Please design the end wall of a small pulse-jet's combustion chamber. The chamber is a tube, 75 mm outside with a 1.5 mm wall. The air and petrol mixture enters through a pipe 25 mm outside, on the same axis, which passes 5 mm into the chamber's end. Your wall closes the ring between the two, flush with the chamber's end, and must stay gas-tight for the engine's life. A guide 23 mm behind it supports the pipe, but the intake parts that hang beyond that guide leave a bending moment of about 0.4 N m in your wall. The gas adds pulses of up to 0.4 bar, about 80 a second. The wall runs at around 900 °C, with cold starts several times a day. We build 60 engines a year.

At 900 °C the question is what metal lasts, not what shape. Stainless 310 resists scaling there and welds to the chamber and pipe.

The shape is a flat ring, laser cut. It is 71.8 mm outside and has a 25.2 mm hole. Each leaves 0.2 mm on diameter, so it slips into the 72 mm bore and over the pipe for welding.

The thickness is the one free size. As a clamped disc of 36 mm radius under 0.04 MPa, a 3 mm wall sees 0.75 × 0.04 × 36²/3² = 4 MPa, and the pipe's moment adds about 2.5 × 400/(36 × 3²) = 3 MPa. At the chamber's own 1.5 mm the two would come to about 30 MPa, too much to ask of metal that creeps when red hot. A dished wall could be thinner but would need forming. At 1.5 mm it would save about 40 of the flat ring's 84 g, which doesn't justify that.

CAD program (CadQuery, mm):

```python
"""Chamber head."""

import cadquery as cq

WELD_GAP = 0.2  # play of a tube in the plate that it is welded into
CHAMBER = (75, 1.5)
HEAD_T = 3
INTAKE = (25, 2)


d = CHAMBER[0] - 2 * CHAMBER[1] - WELD_GAP
bore = INTAKE[0] + WELD_GAP

result = cq.Workplane("XY").circle(d / 2).circle(bore / 2).extrude(HEAD_T)
```
